- 1,200 a year, for the landing gear of a crop-spraying drone.
- It closes the outer half of a bearing round a landing hoop, and comes off from outside to free the hoop.
- Datum: the hoop tube's axis; x outward, z up.
- The fixed half has an upright face at x 0 down to z -20, with an M4 thread at z -15, 12 mm long. Its top lip has its underside at z 10.6 and reaches x 15.
- A rubber bush on the tube must be held to 21.2 mm across; its flanges are 12 mm apart.
- The tank lies at z -25.
- In a hard landing, skid drag pushes the tube outward with 170 N, or the hoop pulls down on the bearing with 430 N, about half of it on this piece.
- Rain and spray; vibration.

The cap must free the hoop quickly, so one screw holds it. It is a block of constant section, milled from flat 6061-T6 bar and 12 mm wide to fit between the flanges.

The outer face is at x 15, level with the lip. Behind the 10.6 mm bore radius this leaves 4.4 mm at the thinnest place. The top stops at z 9.6, 1 mm under the lip, so the cap seats on the upright face and not on the lip.

With one screw below the tube, the outward push pries the cap about its lower edge: 170 N x 20 / 5 mm = 680 N in the screw. On an M4's 8.8 mm2 that is 77 MPa, which is acceptable. The downward pull puts about 215 N across the screw, or 24 MPa. The hole is 4.5 mm, at z -15. Here the cap is its full 15 mm deep, so an M4 x 25 screw leaves 10 mm for the thread.

The model, in build123d:

```python
"""Saddle cap."""

from build123d import *

SADDLE_W = 12
SADDLE_BORE = 21.2
SADDLE_JAW = 15
SADDLE_DOWN = 20
SADDLE_SCREW_Z = -15
CLEAR = {3: 3.4, 4: 4.5, 5: 5.5}
HIGH = (Align.CENTER, Align.CENTER, Align.MAX)


def drilled(points, out, d, depth):
    """Holes from the points into the piece; out is the way that their mouths face."""
    with Locations(*[Plane(p, z_dir=out) for p in points]):
        Cylinder(d / 2, depth, align=HIGH, mode=Mode.SUBTRACT)


with BuildPart() as part:
    with BuildSketch(Plane.XZ):
        with Locations((0, -SADDLE_DOWN)):
            Rectangle(SADDLE_JAW, SADDLE_DOWN + SADDLE_BORE / 2 - 1, align=(Align.MIN, Align.MIN))
        Circle(SADDLE_BORE / 2, mode=Mode.SUBTRACT)
    extrude(amount=SADDLE_W / 2, both=True)
    drilled([(SADDLE_JAW, 0, SADDLE_SCREW_Z)], (1, 0, 0), CLEAR[4], SADDLE_JAW)

result = part.part
```
